- In a dosing pump, passes the push of one ball screw to two pistons.
- Datum: the screw's axis at the crosshead's front face, drawn back; x toward the pistons, z up.
- Ball nut, from behind: body 27.96 mm, flange 48 across, four M5 screws on a 38 mm circle.
- Piston rods: 14 mm across, at y ±30, ends on x 0 with M6 threads.
- Guide rods: 12 mm, at y ±62, each in a ball bush 21 across and 30 long.
- Travel: 40 mm. Rubber buffers 26 mm across, round the guide rods, stop it: the rear ones end at x -30, the front ones begin at x 40.
- An inductive sensor at x -32, y -45, z 16 must see metal at home.
- Load: 590 N in work; 4300 N peak against a shut outlet.
- Room: y ±100, z -64 to 35.
- Dry, under a cover. 80 a year.

Screw, guides and pistons must run parallel, or the pump binds. So one 6061 block holds them all, and the seats for nut and bushes are bored in one set-up. It is anodised.

- **30 mm along the travel:** the full length of a ball bush, and it meets the rear buffers at home.
- **156 mm wide:** the buffers' outer edges lie at y ±75, so no edge overhangs the face, though inside 21 mm they strike the bushes' ends. The same face stops 2 mm from the home sensor.
- **52 mm high:** room for the nut's 48 mm flange. The flange bears on the rear face, so a dose pushes on metal and not on the screws.
- **Strength:** the 28 mm nut bore leaves 24 mm of height. At the peak, 2150 × 30 / (24 × 30² / 6) = 18 N/mm², low for 6061.
- **6.6 mm holes at y ±30:** M6 screws from behind hold the piston rods.
- **Bushes bonded in:** retaining compound, kept off the balls, holds them in plain seats. There are no set screws: a screw's point would press a ball bush out of round, and it would bind on its rod. If the crosshead runs into its buffers at the peak, they push each bush with about 2150 × (21² - 12²) / (26² - 12²) = 1200 N. Over π × 21 × 30 = 1980 mm² that is 0.6 N/mm², little for such a bond.

CAD program (build123d, mm):

```python
"""Crosshead."""

import math
from build123d import *

RIGHT = (1, 0, 0)
LEFT = (-1, 0, 0)
CUT = Mode.SUBTRACT
PITCH = {3: 0.5, 4: 0.7, 5: 0.8, 6: 1, 8: 1.25, 10: 1.5, 12: 1.75, 20: 2.5}
G38 = 16.66
TAP_DRILL = {3: 2.5, 4: 3.3, 5: 4.2, 6: 5, 8: 6.8, 10: 8.5, 12: 10.2, G38: 15.25}
CLEARANCE = {3: 3.4, 4: 4.5, 5: 5.5, 6: 6.6, 8: 9, 10: 11, 12: 13.5}
LEAD_IN = 0.6


def grid(xs, ys, z=0):
    return [(x, y, z) for x in xs for y in ys]


def pair(size):
    return (-size / 2, size / 2)


def circle(d, count, start=0, z=0):
    turns = [math.radians(start + 360 * k / count) for k in range(count)]
    return [(d / 2 * math.cos(a), d / 2 * math.sin(a), z) for a in turns]


def on_x(points, x):
    """A flat pattern stood up on the face at x."""
    return [(x, p[0], p[1]) for p in points]


BARRELS = pair(60)
DRIVE_W = 156
CROSSHEAD_T = 30
CROSSHEAD_H = 52
GUIDES = pair(124)
GUIDE_BUSH_D = 21
NUT_SCREWS = circle(38, 4, 45)
NUT_SEAT = 28


def span(size):
    return sorted(size) if isinstance(size, tuple) else pair(size)


def outline(corners, plane=Plane.XY):
    """A sketch through corners (u, v) or (u, v, radius)."""
    with BuildSketch() as sketch:
        Polygon(*[c[:2] for c in corners], align=None)
        for u, v, radius in (c for c in corners if len(c) > 2 and c[2]):
            fillet(sketch.vertices().sort_by_distance((u, v, 0))[0], radius)
    return plane * sketch.sketch


def prism(corners, depth, plane=Plane.XY, mode=Mode.ADD):
    low, high = span(depth)
    extrude(outline(corners, plane.offset(low)), high - low, dir=plane.z_dir, mode=mode)


def block(x, y, z, r=0, mode=Mode.ADD, plane=Plane.XY):
    """A box; each size is a width about zero or a (from, to) pair, r rounds the upright edges."""
    (x0, x1), (y0, y1) = span(x), span(y)
    prism([(x0, y0, r), (x1, y0, r), (x1, y1, r), (x0, y1, r)], z, plane, mode)


def facing(point, way):
    return Plane(origin=point, z_dir=way).location


def rounds(d, points, way, length, mode=Mode.ADD):
    with Locations(*[facing(p, way) for p in points]):
        Cylinder(d / 2, length, align=(Align.CENTER, Align.CENTER, Align.MIN), mode=mode)


def holes(d, points, way, depth):
    rounds(d, points, way, depth, CUT)


def tapped(m, points, way, depth):
    """Blind threads, drilled three pitches deeper."""
    holes(m, points, way, depth)
    holes(TAP_DRILL[m], points, way, depth + 3 * PITCH[m])


def lead_ins(d, points, way, size=LEAD_IN):
    with Locations(*[facing(p, way) for p in points]):
        Cone(d / 2 + size, d / 2, size, align=(Align.CENTER, Align.CENTER, Align.MIN), mode=CUT)


def seats(d, points, way, depth, lead=LEAD_IN):
    """Bores with a lead-in."""
    holes(d, points, way, depth)
    lead_ins(d, points, way, lead)


with BuildPart() as part:
    block((-CROSSHEAD_T, 0), DRIVE_W, CROSSHEAD_H)
    seats(NUT_SEAT, [(-CROSSHEAD_T, 0, 0)], RIGHT, CROSSHEAD_T)  # nut housing 16
    tapped(5, on_x(NUT_SCREWS, -CROSSHEAD_T), RIGHT, 13)
    seats(GUIDE_BUSH_D, grid([0], GUIDES), LEFT, CROSSHEAD_T)  # bush seat LM12, bonded
    holes(CLEARANCE[6], grid([0], BARRELS), LEFT, CROSSHEAD_T)

result = part.part
```
